Grippers bolt to this part at the end of a robot's wrist. Its tool side follows ISO 9409-1-40-4-M6: 50 mm outside, a 25 mm recess 7 deep, four M6 and a 6 mm dowel hole on a 40 circle. The tool face lies 14 mm in front of the last reducer's output face. That face is 44 mm in diameter and has a centring recess 20 mm wide and 3 deep, eight M4 threads on a 35 circle, and a 5 mm dowel at radius 17.5 that stands 5 mm proud. An M8 plug in the middle of the recess closes the way to the reducer's inner screw, and is reached through this part. The reducer's case, 1.5 mm behind the output face, has a 3 mm zero notch on the dowel's side. The reducer peaks at 43 N m, and the wrist bends the joint with up to 70. Tools are changed often, and coolant splashes. 300 a year.

Two screw patterns have to share a 50 mm disc, and the M6 threads wear with each tool change, so I turn it from C45 steel. C45 rusts under coolant, so the rim is painted, and so is the outer 3 mm of the back, which the reducer's face leaves open; the tool face, its seats and the threads stay bare, and are oiled at each tool change. The rest of the back stays bare too, but is bolted to the reducer clean and dry, since its friction carries the torque.

The reducer's eight M4 go in from the tool side, between the M6 holes. Counterbores 7.5 mm wide and 4.5 deep sink their heads 0.5 mm below the face. The tightest web, between a counterbore and an M6 thread, is just under 1 mm. At about 5.7 kN each and 0.15 friction the screws hold 8 × 5.7 × 0.15 × 17.5 = 120 N m, nearly three times the peak.

A boss of 19.98 mm, 2.5 high, centres the flange in the reducer. The reducer's dowel enters a blind slot 5.02 mm wide that is free along the radius, so it sets only the angle. The M6 threads run right through the 14 mm, and the reducer's face lies behind them. A screw that is too long pushes on that face and leaves the gripper loose, so the robot's manual must limit the tool's screws to 13 mm of reach. An 11 mm hole goes through the middle, and a notch on the back marks zero.

The model, in FreeCAD:

```python
"""Tool flange."""

import math
import FreeCAD as App
import Part
from FreeCAD import Vector


def sin(degrees):
    return math.sin(math.radians(degrees))


def cos(degrees):
    return math.cos(math.radians(degrees))


def ring(count, circle, start=0):
    return [(circle / 2 * cos(start + 360 * k / count), circle / 2 * sin(start + 360 * k / count)) for k in range(count)]


CLEAR = {3: 3.4, 4: 4.5, 5: 5.5, 6: 6.6, 8: 9, 10: 11, 14: 15.5}
OVER = 5
LEAD = 0.5
PIN_PLAY, PIN_ROOM = 0.02, 0.5  # a dowel's play between the flanks of its slot; its room each way along the slot, and over its end
NOTCH_W = 3
FLANGE_OUT = 112
J6_PILOT = (20, 3)
J6_OUT_CIRCLE = 35  # eight M4 on it hold 120 N m by friction
J6_OUT_RING = ring(8, J6_OUT_CIRCLE, 22.5)
J6_PIN_D, J6_PIN_LENGTH, J6_PIN_RADIUS = 5, 12, J6_OUT_CIRCLE / 2
J6_PIN_PROUD = J6_PIN_LENGTH / 2 - 1
J6_OUT_Z = 98
FLANGE_D, FLANGE_RECESS, FLANGE_CIRCLE = 50, (25, 7), 40  # ISO 9409-1-40-4-M6
FLANGE_PILOT, FLANGE_SPOT = J6_PILOT[1] - 0.5, (7.5, 4.5)  # its boss in the reducer's output; the counterbores that sink the screws under the tool's face
FLANGE_T = FLANGE_OUT - J6_OUT_Z
FLANGE_WEB = FLANGE_T - FLANGE_RECESS[1]


def spin(profile):
    """Revolves (radius, height) points about the Z axis."""
    points = [Vector(r, 0, z) for r, z in profile]
    face = Part.Face(Part.makePolygon(points + points[:1]))
    return face.revolve(Vector(0, 0, 0), Vector(0, 0, 1), 360)


def slot(start, end, width, depth):
    """A slot with round ends, whose centres lie on the x axis, cut up into the underside."""
    r, z = width / 2, -1
    a, b = Vector(start, -r, z), Vector(end, -r, z)
    c, d = Vector(end, r, z), Vector(start, r, z)
    outline = Part.Wire([
        Part.LineSegment(a, b).toShape(),
        Part.Arc(b, Vector(end + r, 0, z), c).toShape(),
        Part.LineSegment(c, d).toShape(),
        Part.Arc(d, Vector(start - r, 0, z), a).toShape(),
    ])
    return Part.Face(outline).extrude(Vector(0, 0, depth + 1))


def holes(at, d, spot=()):
    """A pattern of holes through the flange. Spot: (diameter, depth) of a counterbore."""
    tools = [Part.makeCylinder(d / 2, FLANGE_T + 2, Vector(x, y, -1)) for x, y in at]
    if spot:
        tools += [Part.makeCylinder(spot[0] / 2, spot[1] + OVER, Vector(x, y, FLANGE_T - spot[1])) for x, y in at]
    return tools


FLANGE_TAPS = holes(ring(4, FLANGE_CIRCLE, 45), 6)
FLANGE_DOWEL = holes(ring(1, FLANGE_CIRCLE), 6)
FLANGE_BOLTS = holes(J6_OUT_RING, CLEAR[4], FLANGE_SPOT)
# A blind slot along the -x radius. Its flanks take a dowel, and its length leaves the centring to the spigot.
FLANGE_PIN = slot(-J6_PIN_RADIUS - PIN_ROOM, PIN_ROOM - J6_PIN_RADIUS, J6_PIN_D + PIN_PLAY, J6_PIN_PROUD + PIN_ROOM)
# A zero mark: a slot milled along a radius of the face. At zero, one key lies in the notches of both links.
FLANGE_MARK = slot(-FLANGE_D / 2 - 3, 1 - FLANGE_D / 2, NOTCH_W, 4)

C = LEAD
FLANGE_BOSS_R, FLANGE_EYE = J6_PILOT[0] / 2 - 0.01, 11
FLANGE_OUTSIDE = [(FLANGE_BOSS_R - C, -FLANGE_PILOT), (FLANGE_BOSS_R, C - FLANGE_PILOT), (FLANGE_BOSS_R, 0), (FLANGE_D / 2 - C, 0), (FLANGE_D / 2, C), (FLANGE_D / 2, FLANGE_T - C), (FLANGE_D / 2 - C, FLANGE_T)]
FLANGE_INSIDE = [(FLANGE_EYE / 2, -FLANGE_PILOT), (FLANGE_EYE / 2, FLANGE_WEB), (FLANGE_RECESS[0] / 2, FLANGE_WEB), (FLANGE_RECESS[0] / 2, FLANGE_T - C), (FLANGE_RECESS[0] / 2 + C, FLANGE_T)]

flange = spin(FLANGE_OUTSIDE + FLANGE_INSIDE[::-1])
for tool in FLANGE_TAPS + FLANGE_DOWEL + FLANGE_BOLTS + [FLANGE_PIN, FLANGE_MARK]:
    flange = flange.cut(tool)

result = flange.removeSplitter()
Part.show(result)
```
